An operator's seat hangs out beside a crane's slewing table, and two of these arms carry it, 240 mm apart. Take heights from the table's top face and distances outward from the crane's centre plane. The table's edge lies between 770 and 820 mm. The seat's frame rests on two tubes, each 100 mm wide, that cross both arms with their undersides 110 mm above the table and their centres at 800 and 1300 mm. Each arm takes 2.5 kN, acting 1050 mm out, and the crane swings and jolts. A work lamp with an M8 stud has to sit 700 mm out and 70 mm up, with its stud along the boom and its light outward and down. The table is free from 600 mm outward. Eight are needed a year, for wet and dirty duty.

Each arm is a small cantilever loaded in its own plane, so a plate on edge suits it: S355, 20 mm thick, profile-cut and welded to the table.

The top edge is straight, 110 mm above the table, from 610 to 1330 mm out. Both tubes lie on it, and it ends 20 mm inside the outer tube's edge, which leaves a ledge for the weld.

The depth follows the moment. The arm is 110 mm high at the table, about 90 where it leaves it, and 30 at the tip. At 790 mm out the moment is 2.5 × 0.26 = 0.65 kNm, and 20 × 90 mm takes it at 24 MPa. That leaves ample room for jolts.

The foot is 145 mm long and ends inside the table's edge. A hole tapped M8 takes the lamp, and both arms have it, so they are one piece. They are painted orange.

CAD program (CadQuery, mm):

```python
"""Chair bracket, drawn flat: X is 0 at the crane's centre plane and negative outward; Y is the height above the floor, with the table's top face at TABLE_Z."""

import cadquery as cq

TABLE_Z = 2040
CHAIR_Y = -1050
FOOT_Z = 2200
RUNNER_Y = 250
BRACKET_T = 20
CHAIR_LAMP_AT = (-700, 2110)

tip, top = CHAIR_Y - RUNNER_Y - 30, FOOT_Z - 50

result = (
    cq.Workplane("XY")
    .polyline([(-610, TABLE_Z), (-610, top), (tip, top), (tip, top - 30), (-790, TABLE_Z + 20), (-755, TABLE_Z)])
    .close()
    .moveTo(*CHAIR_LAMP_AT)
    .circle(8 / 2)
    .extrude(BRACKET_T / 2, both=True)
    .edges(cq.selectors.NearestToPointSelector((-790, TABLE_Z + 20, 0)))
    .fillet(50)
)
```
